Four of these hold the aerial elements of an outdoor antenna above its 2 mm metal reflector; 40,000 are needed a year, for -40 to +60 °C. From the element's centre on the reflector, 2.9 mm screws come up from behind at (±51, ±51). A 0.5 mm radiator lies at z = 41.5 with 3.6 mm holes at (22, ±37), and a coupled strip beside it has them at (0, ±50.5) and (38, ±37). The 2 mm gap between them, at y = ±41 to ±43 and x = 32 to 34, needs even, low-loss support. A 1 mm board lies at z = 47.5 with 3.6 mm holes at (15, ±22). Straps already soldered to the radiator must drop through: one 76 mm wide from x = -24 to -12, narrowing to 32 mm at x = 4, and two 9 mm wide at y = ±30 from x = -51 to -38. The next element is 134 mm away.

The carrier sets the height of three conductors and must not absorb the signal, so it is moulded in PC-ABS, which also suits hot staking.

A deck 116 mm square and 2 mm thick has its top at 41.5 mm. It is unbroken under the coupling gap, because the plastic there loads the gap and any change in it would shift the tuning. One shaped window, 80 mm wide narrowing to 36 mm, and two of 17 x 12 mm let the soldered straps through.

Four posts start at 7.5 mm diameter and widen upward with 1° of draft. They are cored from the top, so the wall stays even, down to a 2.4 mm pilot hole in the last 12 mm for the tapping screw.

Two hollow pillars raise the board by 6 mm. The 3 mm pegs are moulded straight and staked into 5.5 mm heads, which cover the 3.6 mm holes and need no metal fasteners near the radiator.

The model, in FreeCAD:

```python
"""Carrier. A deck on four cored posts. Its pegs are moulded straight and staked hot into heads"""

import math

import FreeCAD as App
import Part
from FreeCAD import Vector

DRAFT = 1
CARRIER_W, CARRIER_T, DECK, BRASS = 116, 2, 41.5, 0.5
POST_XY, POST_D, POST_BORE, PILOT_D, PILOT_L = 51, 7.5, 4.4, 2.4, 12
PEG_D = 3
HEAD_D = 5.5
HEAD_H = 1.3
RADIATOR_PEGS = [(22, -37), (22, 37)]
STRIP_PEGS = [(x, s * y) for x, y in ((0, 50.5), (38, 37)) for s in (-1, 1)]
GROUND_X = -51
GROUND_Y = (-30, 30)
GROUND_W = 9
FOOT_L = 13
WINDOW = [(-27, 40), (-10, 40), (1, 18), (7, 18)]
DIRECTOR_X, DIRECTOR_Z, DIRECTOR, PILLAR_Y, PILLAR_D = 15, 47.5, (58, 54, 1), 22, 5.5
PEGS = RADIATOR_PEGS + STRIP_PEGS
POSTS = [(x, y) for x in (-POST_XY, POST_XY) for y in (-POST_XY, POST_XY)]
PILLARS = [(DIRECTOR_X, y) for y in (-PILLAR_Y, PILLAR_Y)]
staked = True

under = DECK - CARRIER_T


def rounds(places, d, z, height, taper=0):
    if taper:
        end = d / 2 - height * math.tan(math.radians(taper))
        solid = Part.makeCone(d / 2, end, height)
    else:
        solid = Part.makeCylinder(d / 2, height)
    return [solid.translated(Vector(x, y, z)) for x, y in places]


def fillet_upright(solid, radius):
    edges = [e for e in solid.Edges if abs(e.tangentAt(e.FirstParameter).z) > 0.99]
    return solid.makeFillet(radius, edges)


def plate(x, y, length, width, radius):
    corner = Vector(x - length / 2, y - width / 2, under)
    return fillet_upright(Part.makeBox(length, width, CARRIER_T, corner), radius)


# the soldered straps drop through windows
outline = [(x, -y) for x, y in WINDOW] + WINDOW[::-1]
points = [Vector(x, y, under) for x, y in outline]
window = Part.Face(Part.makePolygon(points + points[:1])).extrude(Vector(0, 0, CARRIER_T))
window = fillet_upright(window, 2)

feet = [plate(GROUND_X + FOOT_L / 2, y, FOOT_L + 4, GROUND_W + 3, 2) for y in GROUND_Y]

carrier = plate(0, 0, CARRIER_W, CARRIER_W, CARRIER_W / 2 - POST_XY)
carrier = carrier.cut([window] + feet)
carrier = carrier.fuse(rounds(POSTS, POST_D, 0, under, -DRAFT))
carrier = carrier.cut(rounds(POSTS, POST_BORE, PILOT_L, DECK, -DRAFT))
carrier = carrier.cut(rounds(POSTS, PILOT_D, 0, PILOT_L, DRAFT / 2))
carrier = carrier.fuse(rounds(PILLARS, PILLAR_D, DECK, DIRECTOR_Z - DECK, DRAFT))
carrier = carrier.cut(rounds(PILLARS, PILLAR_D / 2, under, DIRECTOR_Z - DECK, DRAFT))

if staked:
    head = Part.makeCylinder(HEAD_D / 2, HEAD_H)
else:
    head = Part.makeCone(PEG_D / 2, PEG_D / 2 - 0.1, HEAD_H * (HEAD_D / (PEG_D - 0.1)) ** 2)

for places, z, grip in ((PEGS, DECK, BRASS), (PILLARS, DIRECTOR_Z, DIRECTOR[2])):
    heads = [head.translated(Vector(x, y, z + grip)) for x, y in places]
    carrier = carrier.fuse(rounds(places, PEG_D, z, grip)).fuse(heads)

result = carrier.removeSplitter()
Part.show(result)
```
